- Needed: 80 a year, four to a robot whose two frames twist against each other, 30° each way. The posts end that travel.
- The frames' plates face each other 114 mm apart. Two posts stand on each, 105 mm from the twist axis. Each plate is 8 mm thick, with an 11 mm hole at every post, open from behind.
- Posts on one plate stay bare. Those on the other each carry a rubber sleeve, glued on, 20.1 mm bore, 32 mm outside, 44 mm long. One design serves both.
- At either end of travel one bare post meets one sleeve. Only the rubber may be struck.
- Worst load: 190 N m about the axis, on that one pair.
- A 158 mm flange sits round the axis on each plate.
- Open to rain and grit.

One pair takes 190 / 0.105 = 1,810 N. The sleeve sets the stem at 20 mm; a thicker foot, 40 mm across and 32 mm long, gives it a shoulder to sit on and a wide stance on the plate. The foot's edge stays 6 mm clear of the flange.

The post is 78 mm long. Its tip therefore passes the opposite post's shoulder with 114 - 78 - 32 = 4 mm to spare, and metal never meets metal.

Bare stem and sleeve overlap for 40 mm, centred 26 mm above the stem's root. That gives 47 N m on 785 mm³, or 60 MPa, which 6061-T6 carries easily. The M10 thread is 22 mm deep and ends 10 mm short of that root, so the stem is solid where it bends.

It is turned from bar, tapped from the foot and anodised against the weather.

The model, in CadQuery:

```python
"""Stop post."""

import cadquery as cq

BULKHEAD_X = 58
SEAT_DEPTH = 1
POST_D = 20
POST_FOOT_D = 40
POST_FOOT_L = 32
POST_TAP = 22
POST_GAP = 4  # each post's tip clears the other post's shoulder, so that only the buffer is struck
POST_L = 2 * (BULKHEAD_X - SEAT_DEPTH) - POST_FOOT_L - POST_GAP

post = (
    cq.Workplane("XY")
    .circle(POST_FOOT_D / 2)
    .extrude(POST_FOOT_L)
    .faces(">Z")
    .edges()
    .chamfer(1)
    .faces(">Z")
    .workplane()
    .circle(POST_D / 2)
    .extrude(POST_L - POST_FOOT_L)
    .faces(">Z")
    .edges()
    .chamfer(1)
    .faces("<Z")
    .workplane()
    .hole(10, POST_TAP)  # M10
)

result = post
```
